The lens of a drone's stabilised camera stands out of a two-part metal housing and needs a surround that carries its cover glass, 23 × 20 × 0.8 mm with corners of 3.5 mm radius, and bridges the joint between the halves. From the housing's front face, 31 mm wide and 28 mm high with the joint upright through its middle, the lens barrel is 16.8 mm across and ends at 4.6 mm; the glass must clear it, and nothing may reach beyond 7.5 mm, where the ground comes near as the camera tilts. From the joint the face leans back by 1.2° to either side, and its edges are rounded, by 2.6 mm at top and bottom and 2.1 mm at the sides. With its motor off the camera may swing until this surround meets a metal pad, with less than 1 N; every gram loads the stabiliser, and 50,000 are needed a year.

Light weight and a close seat for the glass decide. The hood is moulded in black PC, which stays true to size and takes the light knock on the pad.

It is 28 × 25 mm at the foot and 6 mm deep, so it fits on the housing's face and stays inside the limit. The 1.2 mm rim is bonded across the joint. It touches the face only there: 9 mm to the side, at the top and bottom edges, the lean leaves 0.19 mm under it and the rounding 0.27 mm more. The adhesive must therefore fill gaps of 0.5 mm, and a jig must hold the hood square while it sets, since a tilt of 1.2° would bring the glass within 0.02 mm of the barrel.

Behind the glass lies a shelf, 1.2 mm thick, with a 16.9 mm hole for the barrel. Its front is at 4.8 mm, so the glass clears the lens by 0.2 mm. The recess is 23.2 × 20.2 mm and 1.2 mm deep, which leaves the glass 0.4 mm below the edge, safe when the camera touches something flat.

The inside is hollowed to save mass, with a 0.6 mm radius under the shelf. The cavity forms the glass's seat and the core the hollow, without slides.

The part in FreeCAD (millimetres):

```python
"""Lens hood. Bonded across the seam of the shells and round the lens; holds the cover glass. z points forward."""

import math

import FreeCAD as App
import Part
from FreeCAD import Vector

WALL = 1.2
DRAFT = 1
ROOT_R = 0.6
LENS_D = 16.8
HOOD_SIZE = (28, 25, 6)
GLASS_SIZE = (23, 20, 0.8)
GLASS_SEAT = 1.2


def rounded_rectangle(w, h, r, z):
    """A centred rectangle with round corners, as a wire at the level z."""
    x, y = w / 2 - r, h / 2 - r
    corners = [(x, y, 0), (-x, y, 90), (-x, -y, 180), (x, -y, 270)]
    arcs = [Part.makeCircle(r, Vector(cx, cy, z), Vector(0, 0, 1), a, a + 90) for cx, cy, a in corners]
    edges = []
    for arc, following in zip(arcs, arcs[1:] + arcs[:1]):
        edges.append(arc)
        edges.append(Part.makeLine(arc.valueAt(arc.LastParameter), following.valueAt(following.FirstParameter)))
    return Part.Wire(edges)


def drafted_block(w, h, r, height):
    """A rounded block on z = 0 that narrows upwards by the draft."""
    inset = height * math.tan(math.radians(DRAFT))
    bottom = rounded_rectangle(w, h, r, 0)
    top = rounded_rectangle(w - 2 * inset, h - 2 * inset, r - inset, height)
    return Part.makeLoft([bottom, top], True, True)


def inside_corners(part, z):
    """The inside edges that lie at the level z."""
    return [edge for edge in part.Edges if all(abs(v.Z - z) < 0.001 for v in edge.Vertexes)]


w, h, length = HOOD_SIZE
hood = drafted_block(w, h, 5, length)
hood = hood.cut(drafted_block(w - 2 * WALL, h - 2 * WALL, 5 - WALL, length - GLASS_SEAT - WALL))
hood = hood.makeFillet(ROOT_R, inside_corners(hood, length - GLASS_SEAT - WALL))

seat = Part.Face(rounded_rectangle(GLASS_SIZE[0] + 0.2, GLASS_SIZE[1] + 0.2, 3.6, length))
hood = hood.cut(seat.extrude(Vector(0, 0, -GLASS_SEAT)))
hood = hood.cut(Part.makeCylinder(LENS_D / 2 + 0.05, length))

result = hood
Part.show(result)
```
